Two hand levers close a network jack onto its wires; this one also locks them and anchors the cable. In mm back from the jack's face and out from the cable's axis, it turns in a 2.4 wide upright groove, 7.2 out and 14.4 back. Lips 1.6 apart, 3.5 to 5.6 above the axis and 3.5 to 8.7 below, must let it in only at 90 degrees. The jack's body there is 17 wide and 19.8 high, and ends 19.8 back; a notch in its top, from 7.1 out, 16.1 to 18.7 back and 0.5 deep with sloping ends, takes a spur.

It pushes two cap bosses forward 2.8 over its last 26 degrees, with 90 N. Their round backs, radius 2.2, centre 5.3 out and 22.8 back when home, 9.6 to 11 above and below. The cap fills 14.2×19.6 back to 32.6. Lugs stop a rim 5 behind the hinge at 40 degrees.

The opposite lever meets it at the axis. Its teeth, 2 wide, stand 30.8 back, catch faces 6.6 beyond the axis, crests 13.2 up and down. The lower catch face slopes to 5.7 at its crest, so that it lets go when the levers are pulled apart. A 6 to 8.5 cable, tied on, pulls 50 N. Stay within 8.75 out; V-0; 1,000,000 yearly.

The lever needs stiff walls and a springy catch in one piece, so it is moulded in PC V-0 and pulled sideways. It is a U-shaped shell with a 1.2 mm side wall, reaching 8.5 mm out.

The hinge is a moulded 2.2 mm bar between two arms, with flats 1.4 across where the lips are. They pass the 1.6 gap only at 90 degrees.

A shallow curved cam under each deck drives the bosses. It gives 2.8 mm in 26 degrees, or 6.2 per radian, so 90 N asks for 560 N mm: 33 N from fingers 17 mm behind the hinge, before friction.

Two loops reach over the opposite lever and drop about 0.6 mm behind its teeth. At 1.3 thick and 7.7 long they strain by 2%. Each window runs out between the loop's legs, so the mould needs no slide.

Half a neck, bored 8.7 mm, carries the cable. Two 0.5 mm ribs bite the jacket, cut-back edges let the tie press thin cables, and a 13.2 mm flange keeps it on.

The model, in FreeCAD:

```python
"""Right wing. Carries the two loops that hold the wings shut (the top one locks), and the holder that the cable is tied to."""

import math

import FreeCAD as App
import Part
from FreeCAD import Vector

DRAFT = 0.6
SLOPE = math.tan(math.radians(DRAFT))
WALL, EDGE_R, BLEND_R = 1.2, 0.25, 0.4
PLAY = 0.2
SLIP = 0.1
SIDES = (1, -1)
BODY_X = 8.5
BODY_Z = 9.9
INNER_X = BODY_X - WALL
LUG_Z = 3.5
BOARD_Y = 19
BOARD_T = 1.6
BOARD_BACK = BOARD_Y + BOARD_T
BLOCK_L = 2.2
CAP_Y = BOARD_BACK + BLOCK_L
CAP_L = 9.8
CABLE_D = 8.7
HINGE_X, HINGE_Y, LIP_H = 7.2, 14.4, 2.1
BAR_D, LIP_GAP = 2.2, 1.6
SEAM, WING_FRONT, WING_END = 0.05, 20.1, 34.5
DECK_Y, DECK_END, DECK_Z, DECK_R, BACK_Y, BACK_Z = 17.9, 25.9, 12.9, 1, 27, 11.6
ARM_W, ARM_TIP, ARM_Z = 3.6, 11.6, 12.4
SPUR_Y, SPUR_H, SPUR_L = 17.1, 0.5, 1.6
RIGHT_LINE = (19.4, 6.3)
LINE_DEEP = 0.1
LOOP_Y, LOOP_W, LOOP_Z, LOOP_UNDER, LOOP_ROOT, LOOP_END, LOOP_R = 30.8, 7.2, 13.8, 12.5, 1, 2.3, 1.2
LOOP_UNDERSIDE = [(LOOP_ROOT, LOOP_UNDER), (-BODY_X, LOOP_UNDER + (LOOP_ROOT + BODY_X) * SLOPE)]
EYE_W = 2.4
EYE_X = 6.7
FLANGE_D, FLANGE_Y, FLANGE_T = 13.2, 39.4, 1.2
RIB_Y, RIB_H, TIE_X = (35.8, 37.8), 0.5, 2
DECK_T = 1.7
RIM_T = 1.5
CAM_ARC, CAM_SAG, CAM_END = ((0.7, 25.9), (INNER_X, 24.4)), 0.3, 26.3
WING_IN = BODY_Z + SLIP
RIM_Y = DECK_Y + RIM_T
BACK_IN = CAP_Y + CAP_L + SLIP
LIPS = [(WALL - BODY_Z, -LUG_Z), (LUG_Z, LUG_Z + LIP_H)]


def side(x, points):
    """Points (y, z) on the plane square to the X axis at x."""
    return [Vector(x, y, z) for y, z in points]


def span(u0, u1, v0, v1):
    """The corners of a rectangle, by its edges."""
    return [(u0, v0), (u1, v0), (u1, v1), (u0, v1)]


def outline(points, radius=0, corners=()):
    """A closed outline with the chosen corners rounded."""
    stops = []
    for i, corner in enumerate(points):
        if i not in corners:
            stops.append([corner])
            continue
        back = (points[i - 1] - corner).normalize()
        ahead = (points[(i + 1) % len(points)] - corner).normalize()
        half = back.getAngle(ahead) / 2
        reach = radius / math.tan(half)
        middle = (back + ahead).normalize() * (radius / math.sin(half) - radius)
        stops.append([corner + back * reach, corner + middle, corner + ahead * reach])
    edges = []
    for i, stop in enumerate(stops):
        edges.append(Part.makeLine(stops[i - 1][-1], stop[0]))
        if len(stop) == 3:
            edges.append(Part.Arc(*stop).toShape())
    return Part.Wire(edges)


def drafted(base, length):
    """An outline extruded along X with the draft."""
    tip = base.makeOffset2D(-abs(length) * SLOPE, join=2).Wires[0]
    return Part.makeLoft([base, tip.translated(Vector(length, 0, 0))], True)


def deck_pocket():
    """The room under the right wing's deck, between its front rim and the cam."""
    start, end = [Vector(x, y, 0) for x, y in CAM_ARC]
    chord = end - start
    top = (start + end) * 0.5 + Vector(-chord.y, chord.x, 0).normalize() * CAM_SAG
    arc = Part.Arc(start, top, end).toShape()
    rest = Part.makePolygon([end, Vector(INNER_X, 0, 0), Vector(0, 0, 0), Vector(0, CAM_END, 0), start])
    cam = Part.Face(Part.Wire([arc] + rest.Edges)).extrude(Vector(0, 0, DECK_Z))
    room = outline(side(0, span(RIM_Y, WING_END, 0, DECK_Z - DECK_T)), BLEND_R, range(4))
    return drafted(room, INNER_X).common(cam)


def wing_shell(line_y, line_l):
    """What both wings share, drawn for the right one: shell, arms and hinge bar."""
    arm_x, grow = BODY_X - ARM_W, INNER_X * SLOPE
    section = side(
        SEAM,
        [(DECK_Y, -WALL), (WING_END, -WALL), (WING_END, BACK_Z), (BACK_Y, BACK_Z), (DECK_END, DECK_Z), (DECK_Y, DECK_Z)],
    )
    wing = drafted(outline(section, DECK_R, [5]), BODY_X - SEAM)
    outer = max(wing.Faces, key=lambda f: f.CenterOfMass.x)
    wing = wing.makeFillet(EDGE_R, outer.Edges)

    # Round-nosed arm, its outer half a shade lower
    nose_y, root_y = ARM_TIP + ARM_W / 2, DECK_Y + ARM_W
    left, right = Vector(arm_x, nose_y, BODY_Z), Vector(BODY_X, nose_y, BODY_Z)
    nose = Part.Arc(left, Vector(BODY_X - ARM_W / 2, ARM_TIP, BODY_Z), right).toShape()
    rest = Part.makePolygon([right, Vector(BODY_X, root_y, BODY_Z), Vector(arm_x, root_y, BODY_Z), left])
    arm = Part.Face(Part.Wire([nose] + rest.Edges)).extrude(Vector(0, 0, ARM_Z - BODY_Z))
    arm = arm.makeFillet(BLEND_R, [e for e in arm.Edges if e.CenterOfMass.z > ARM_Z - PLAY])
    lower = Part.makeBox(
        ARM_W / 2, DECK_Y - ARM_TIP + 1, 1, Vector(BODY_X - ARM_W / 2, ARM_TIP - 1, ARM_Z - LINE_DEEP)
    )
    wing = wing.fuse(arm).cut(lower)

    # Inside; gap between the arms; side window; the deck's corner at the seam
    inside = outline(side(0, span(0, BACK_IN, -2 * WALL, WING_IN + grow)), BLEND_R, [1, 2])
    gap = outline(side(0, span(0, DECK_Y + 2 * grow, 0, DECK_Z + 1)))
    window = Part.makeBox(WALL, WING_FRONT, WING_IN + 2 * WALL, Vector(INNER_X, 0, -2 * WALL))
    reach = BLEND_R + PLAY
    corner = outline(
        [Vector(reach, DECK_Y, 0), Vector(0, DECK_Y + reach, 0), Vector(-reach, DECK_Y, 0), Vector(0, DECK_Y - reach, 0)]
    )
    wing = (
        wing.cut(drafted(inside, INNER_X))
        .cut(deck_pocket())
        .cut(drafted(gap, arm_x))
        .cut(window)
        .cut(Part.Face(corner).extrude(Vector(0, 0, DECK_Z + 1)))
    )
    upper = Part.makeBox(4 * BODY_X, 4 * WING_END, 2 * DECK_Z, Vector(-2 * BODY_X, -2 * WING_END, 0))
    wing = wing.common(upper)
    wing = wing.fuse(wing.mirror(Vector(0, 0, 0), Vector(0, 0, 1))).removeSplitter()

    # Fine line across the upper deck
    line = Part.makeBox(line_l, 2 * LINE_DEEP, 1, Vector(0, line_y - LINE_DEEP, DECK_Z - 1.5 * LINE_DEEP))
    wing = wing.cut(line)

    # Spur under the upper arm, hinge bar and cable hole
    spur = outline(
        side(INNER_X, [(SPUR_Y - SPUR_H, WING_IN), (SPUR_Y, WING_IN - SPUR_H), (SPUR_Y + SPUR_L, WING_IN)])
    )
    spur = Part.Face(spur).extrude(Vector(WALL, 0, 0))
    bar = Part.makeCylinder(BAR_D / 2, 2 * (WING_IN + PLAY), Vector(HINGE_X, HINGE_Y, -WING_IN - PLAY))
    wing = wing.fuse(spur).fuse(bar)
    # Flats on the bar, by which it passes the lips
    for low, high in LIPS:
        for s in SIDES:
            x = HINGE_X + s * (LIP_GAP - PLAY + BAR_D) / 2
            flat = Part.makeBox(
                BAR_D, 2 * BAR_D, high - low + 4 * PLAY, Vector(x - BAR_D / 2, HINGE_Y - BAR_D, low - 2 * PLAY)
            )
            wing = wing.cut(flat)
    return wing.cut(Part.makeCylinder(CABLE_D / 2, WING_END - CAP_Y, Vector(0, WING_END, 0), Vector(0, -1, 0)))


def eye():
    """The opening in the loop; it runs out between the legs."""
    wide = EYE_W / 2 + (EYE_X + BODY_X) * SLOPE
    opening = outline(
        [
            Vector(-EYE_X, LOOP_Y - EYE_W / 2, 0),
            Vector(BODY_X, LOOP_Y - wide, 0),
            Vector(BODY_X, LOOP_Y + wide, 0),
            Vector(-EYE_X, LOOP_Y + EYE_W / 2, 0),
        ]
    )
    return Part.Face(opening).extrude(Vector(0, 0, LOOP_Z))


# U-shaped loop, free over the other wing
root = outline(side(LOOP_END, span(LOOP_Y - LOOP_W / 2, LOOP_Y + LOOP_W / 2, BACK_Z - WALL, LOOP_Z)))
under = outline([Vector(x, WING_END, z) for x, z in [(LOOP_ROOT, 0), *LOOP_UNDERSIDE, (-BODY_X, 0)]])
under = Part.Face(under).extrude(Vector(0, -2 * LOOP_W, 0))
under = under.makeFillet(
    BLEND_R,
    [e for e in under.Edges if e.CenterOfMass.x > LOOP_ROOT - PLAY and e.CenterOfMass.z > LOOP_UNDER - PLAY],
)
loop = drafted(root, -(LOOP_END + BODY_X))
loop = loop.makeFillet(
    LOOP_R,
    [e for e in loop.Edges if e.CenterOfMass.x < PLAY - BODY_X and abs(e.CenterOfMass.y - LOOP_Y) > LOOP_W / 4],
)
loop = loop.makeFillet(
    LOOP_R,
    [e for e in loop.Edges if e.CenterOfMass.x > LOOP_END - PLAY and e.CenterOfMass.z > LOOP_Z - PLAY],
)
loop = loop.makeFillet(
    BLEND_R,
    [e for e in loop.Edges if e.CenterOfMass.x < 0 and e.CenterOfMass.z > LOOP_Z - PLAY],
)
loop = loop.cut(eye()).cut(under)

# Half neck, with a flange that keeps on the installer's cable tie
bore, neck, rim, back = CABLE_D / 2, CABLE_D / 2 + WALL, FLANGE_D / 2, FLANGE_Y + FLANGE_T
# Two ribs bite the jacket
ribs = [(bore - dx, y + dy) for y in reversed(RIB_Y) for dx, dy in ((0, RIB_H), (RIB_H, 0), (0, -RIB_H))]
section = [
    (bore, BACK_IN + 1),
    (neck, BACK_IN + 1),
    (neck, FLANGE_Y - SLIP),
    (rim, FLANGE_Y),
    (rim, back - SLIP),
    (bore, back),
    *ribs,
]
section = outline([Vector(0, y, r) for r, y in section], BLEND_R, [2, 3, 4, 5])
# The neck's edges are cut back, so that the tie presses a thin cable too
notch = outline(
    [Vector(x, y, -rim) for x, y in span(-TIE_X, TIE_X, WING_END + PLAY, FLANGE_Y - BLEND_R - SLIP)],
    BLEND_R,
    range(4),
)
holder = (
    Part.Face(section)
    .revolve(Vector(0, 0, 0), Vector(0, 1, 0), 180)
    .common(Part.makeBox(2 * rim, 2 * back, 4 * rim, Vector(SEAM, 0, -2 * rim)))
    .cut(Part.Face(notch).extrude(Vector(0, 0, 2 * rim)))
)

result = wing_shell(*RIGHT_LINE).fuse(loop).fuse(holder).fuse(loop.mirror(Vector(0, 0, 0), Vector(0, 0, 1)))
result = result.removeSplitter()
Part.show(result)
```
